- Upper bearing of a servo's output gear, in a moulded nylon tower.
- Datum: a downward-facing step in the tower. Above it is a round seat of 5.8 mm (5.78 to 5.86 mm as moulded), open at the top, 1.15 mm high. Below it is a recess 6.5 mm across.
- The brass journal is 4.98 mm across. During assembly a 4.8 mm spline passes through first.
- The gear's shoulder, 6.0 mm across, comes up to 0.35 mm below the datum and needs a face to run against.
- Side load 88 N at stall; slow swings of up to 92 degrees each way.
- Greased at assembly, dry surroundings.
- 100,000 needed a year.

Nylon would wear oval under a swinging 88 N load, so a phosphor bronze sleeve takes the journal. With a 5.0 mm bore and a length of 1.35 mm, the pressure is 88 / (5.0 x 1.35) = 13 MPa, easy for greased bronze at this speed. The bore is turned 0.02 mm over the journal and lets the spline through.

The outside is 5.86 mm, 1 percent over the seat's nominal size. With the moulding, the fit runs from snug, with no grip to count on, to 1.35 percent, which the nylon can stretch to. The tightest seat squeezes the sleeve with about 26 MPa and closes the bore by some 0.009 mm, so about 0.011 mm of play is left on the journal. A 0.2 mm chamfer starts the press from below.

A flange, 6.3 mm across and 0.3 mm thick, stops against the step. It gives the gear's shoulder a bronze face with 0.05 mm of end play, and the shoulder in turn keeps the bush from dropping out. The top stays 0.1 mm inside the seat.

Bore, flange and outside are turned in one holding, so they share one axis.

CAD program (build123d, mm):

```python
"""Output bush, way up as fitted. z = 0 is the flange's underside, 0.3 mm below the datum step."""

from build123d import *

NYLON_STRAIN = 0.01  # of the seats in nylon; what sits in them is also trapped at both ends
BUSH_D = 5.8
BUSH_BORE = 5.0
BUSH_L = 1.35
BUSH_FLANGE_D, BUSH_FLANGE_T = 6.3, 0.3
BREAK = 0.1  # half the chamfer that starts the press
UP = (Align.CENTER, Align.CENTER, Align.MIN)


def top_edges(part):
    return part.faces().sort_by(Axis.Z)[-1].outer_wire().edges()


with BuildPart() as bush:
    Cylinder(BUSH_D * (1 + NYLON_STRAIN) / 2, BUSH_L, align=UP)
    chamfer(top_edges(bush), 2 * BREAK)
    Cylinder(BUSH_FLANGE_D / 2, BUSH_FLANGE_T, align=UP)
    Hole(BUSH_BORE / 2)

result = bush.part
```
